The hull of our duct robot has a flat cover above and another below, each screwed down metal to metal. Fine dust must not get past them to the electronics. Inside the landing face, the walls have a ledge all round, 1.4 mm lower than that face and 2.5 mm wide. Its outer edge measures 217 × 149 mm, and inside the ledge the hull is open. The cover screws lie outside it.

The seal has to stay on the cover when a dealer takes it off, and work again when it goes back. It must not keep the cover from landing on metal. Both covers take the same seal, so 200 a year.

A soft foam frame fits this, because the ledge fixes how far it is squeezed. At 2 mm thick it is pressed to 1.4, or 30%, and the screws still pull metal onto metal.

The frame measures 216.5 × 148.5 mm outside, 0.25 mm inside the ledge's edge all round, so it drops in without curling up. Only the outer 2.25 mm presses on the ledge. A strip that narrow would be hard to lay straight and would peel, so the frame is 7 mm wide and the rest serves as glue area on the cover. It is self-adhesive and stays there when the cover comes off.

Laser cutting from sheet needs no die for 200 pieces, and a closed frame has no joints at the corners to leak.

CAD program (OpenSCAD, mm):

```openscad
// Gasket. Self-adhesive, on the inner face of the upper and the lower cover. x is the robot's, so the frame's middle lies at x = 18, y = 0.

$fn = 96;

hull_x = 18;
hull_length = 236;
wall_y = 72;
end_t = 12;
end_rebate = 2.5;
gasket_t = 2;
gasket_w = 7;
end_half = wall_y + end_rebate;

length = hull_length - 2 * (end_t - end_rebate) - 0.5;
width = 2 * end_half - 0.5;

module rounded_rectangle(x, y, r) {
    offset(r = r)
        square([x - 2 * r, y - 2 * r], center = true);
}

translate([hull_x, 0, 0])
    linear_extrude(height = gasket_t)
        difference() {
            rounded_rectangle(length, width, 0.5);
            rounded_rectangle(length - 2 * gasket_w, width - 2 * gasket_w, 2);
        }
```
